- Lies under the heads of the screws that join a robot's shoulder casting to the output of its shoulder reducer.
- The screws are twelve M4 socket heads (7 mm across) on a 57 mm circle, the first at 15 degrees, each tightened to about 4.4 kN.
- They clamp a 7 mm web of as-cast aluminium, which yields at roughly 100 N/mm² and has 4.5 mm holes.
- The joint must carry 167 N m at peak. A 5 mm dowel shares the torque, but friction should be able to take it alone, so the preload must not fade.
- Seat: a flat machined face at the bottom of a round pocket, 70 mm across and about 6 mm deep. The web has a 30 mm hole in its middle, which must stay open for a screwdriver.
- Dry, inside a cover.
- 1,500 a year.

A bare M4 head presses on 22.6 mm² of web: 4,400 / 22.6 = 195 N/mm², about twice what the casting bears. The heads would sink in and the preload would go. With it would go the friction, 12 × 4.4 kN × 0.12 × 28.5 mm = 180 N m, which is only just over the 167 needed.

A 2 mm steel ring spreads each head's load at about 45 degrees to an 11 mm circle. The pressure under it falls to some 56 N/mm².

Those 11 mm also set the ring's width: 46 mm inside and 68 outside, centred on the screws. The outside leaves 1 mm to the pocket's wall, and the inside stays clear of the middle hole.

One ring replaces twelve washers, which would be awkward to place in the pocket. It is cut by laser from C45 sheet with twelve 4.5 mm holes, tumbled so that no burr lifts it, and zinc plated.

The model, in CadQuery:

```python
"""J2 clamp ring."""

import cadquery as cq

CLEAR = {2.5: 2.9, 3: 3.4, 4: 4.5, 5: 5.5, 6: 6.6, 8: 9}  # ISO 273, medium

OUT_PCD = 57
OUT_COUNT = 12
OUT_START = 15
OUT_SCREW = 4

T = 2
OD = 68
BORE = 46

result = (
    cq.Workplane("XY")
    .circle(OD / 2)
    .circle(BORE / 2)
    .extrude(T)
    .faces(">Z")
    .workplane(origin=(0, 0, T))
    .polarArray(OUT_PCD / 2, OUT_START, 360, OUT_COUNT)
    .hole(CLEAR[OUT_SCREW])
)
```
